Design the driven end of a vacuum robot's brush roller. Lengths count outward from the end of the roller's core.
- The core is an ABS tube, 18 mm outside, with a 9.2 mm square bore (corner radius 0.8). Blades and bristle strips lie in four slots along it, 6 to 7.55 mm from the axis, and must not slide out at this end.
- A square peg, 5.9 mm across flats at its root, turns the roller. Its corners have a radius of 0.6 mm, it tapers by 0.6° a side, and its tip has a 0.45 mm chamfer. It reaches in to 0.8 mm, and its 8 mm round neck begins at 8.5 mm.
- The housing's wall is at 9.1 mm.
- To clean the roller, the user drops its far end first. The plug must tilt several degrees on the peg, then slide off, without tools.
- 1,000 rpm; 0.15 N m at stall.
- Hair and dust everywhere. 60,000 a year.

ABS lets the plug be cemented into the ABS core, so a moulding with a square spigot does the job. The spigot is 9.1 mm across and 10 mm long, and its shape carries the torque even if the cement is poor. It is hollow, which keeps the section thin enough to mould without sinks.

An 18 mm flange, 1.5 mm thick, covers the core's end and shuts the four slots.

The peg's socket is 6.3 mm square and starts at 0.5 mm, so the peg's tip stays 0.3 mm clear. The 0.4 mm of play over about 4.5 mm of contact, with the draft, lets the roller tilt by some 7°. The last millimetre flares at 25° to guide the peg back in. The play also lets the peg turn by some 7° before its edges bear, 2.03 mm off the axis; at stall each presses with about 18.5 N.

The socket's boss is 11.8 mm across, which leaves over 1.5 mm of wall at its corners along the contact. It ends at 6.7 mm, 2.4 mm short of the housing.

CAD program (build123d, mm):

```python
"""Roller drive plug. The socket's play and its flared mouth let the roller tilt off the peg."""

import math
from build123d import *

THIN = 1.6
DRAFT = 0.6
ROOT_R = 0.5  # at the closed ends of the socket and of the spigot's hollow; the boss's root has half the flange's thickness
CORE_D = 18
CORE_HALF = 58.5
ROLLER_ENDS = (-65.5, 65.2)
CORE_BORE = 9.2
PEG_AF = 5.9
PEG_PLAY = 0.4


def sin(a):
    return math.sin(math.radians(a))


def disc(d, places=((0, 0),)):
    with BuildSketch() as s:
        with Locations(*places):
            Circle(d / 2)
    return s.sketch


def rect(x0, x1, y0, y1, r=0):
    with BuildSketch() as s:
        with Locations(((x0 + x1) / 2, (y0 + y1) / 2)):
            Rectangle(abs(x1 - x0), abs(y1 - y0))
        if r:
            fillet(s.vertices(), r)
    return s.sketch


def square(side, r=0):
    return rect(-side / 2, side / 2, -side / 2, side / 2, r)


def prism(sketch, z0, z1, angle=DRAFT, on=Plane.XY):
    """The sketch at z0, extruded to z1 and narrowing by the draft angle."""
    way = 1 if z1 > z0 else -1
    solids = []
    for face in sketch.faces():
        with BuildPart() as p:
            extrude(on.offset(z0) * face, abs(z1 - z0), dir=on.z_dir * way)
            if angle:
                sides = [f for f in p.faces() if abs(f.normal_at().dot(on.z_dir)) < 0.5]
                draft(sides, Plane(on.offset(z0).origin, z_dir=on.z_dir * way), angle)
        solids += p.solids()
    return solids


def pad(sketch, z0, z1, angle=DRAFT, on=Plane.XY):
    add(prism(sketch, z0, z1, angle, on))


def pocket(sketch, z0, z1, angle=DRAFT, on=Plane.XY):
    add(prism(sketch, z0, z1, angle, on), mode=Mode.SUBTRACT)


def round_inside(part, radius, where=lambda at: True):
    """Fillets a part's sharp inside corners, as far as their middles lie where it is asked."""
    sides, corners = {}, []
    for face in part.faces():
        for edge in face.edges():
            sides.setdefault(edge, []).append((face, edge))
    for (face, edge), (other, _) in (pair for pair in sides.values() if len(pair) == 2):
        if where(at := edge @ 0.5) and face.normal_at(at).cross(edge % 0.5).dot(other.normal_at(at)) > sin(20):
            corners.append(edge)
    fillet(corners, radius)


def level(*heights):
    return lambda at: any(abs(at.Z - z) < 0.001 for z in heights)


SOCKET_X = (59, 64.2)
PLUG_FLANGE = 1.5
PLUG_L = 10


def plug_root(hollow_to):
    """The flange on the core's end, z = 0 up, and the square spigot that is cemented into it."""
    pad(disc(CORE_D), 0, PLUG_FLANGE, 3)
    pad(square(CORE_BORE - 0.1, 0.9), 0, -PLUG_L)
    pocket(square(CORE_BORE - 3.2, 0.6), -PLUG_L, hollow_to)


floor, land, end = (x - CORE_HALF for x in (*SOCKET_X, ROLLER_ENDS[1]))
with BuildPart() as p:
    plug_root(floor - THIN)
    pad(disc(11.8), PLUG_FLANGE, end)
    pocket(square(PEG_AF + PEG_PLAY, 0.6), floor, end, -DRAFT)
    pocket(square(PEG_AF + PEG_PLAY, 0.6), land, end, -25)
    round_inside(p.part, PLUG_FLANGE / 2, level(PLUG_FLANGE))
    round_inside(p.part, ROOT_R, level(floor, floor - THIN))

result = p.part
```
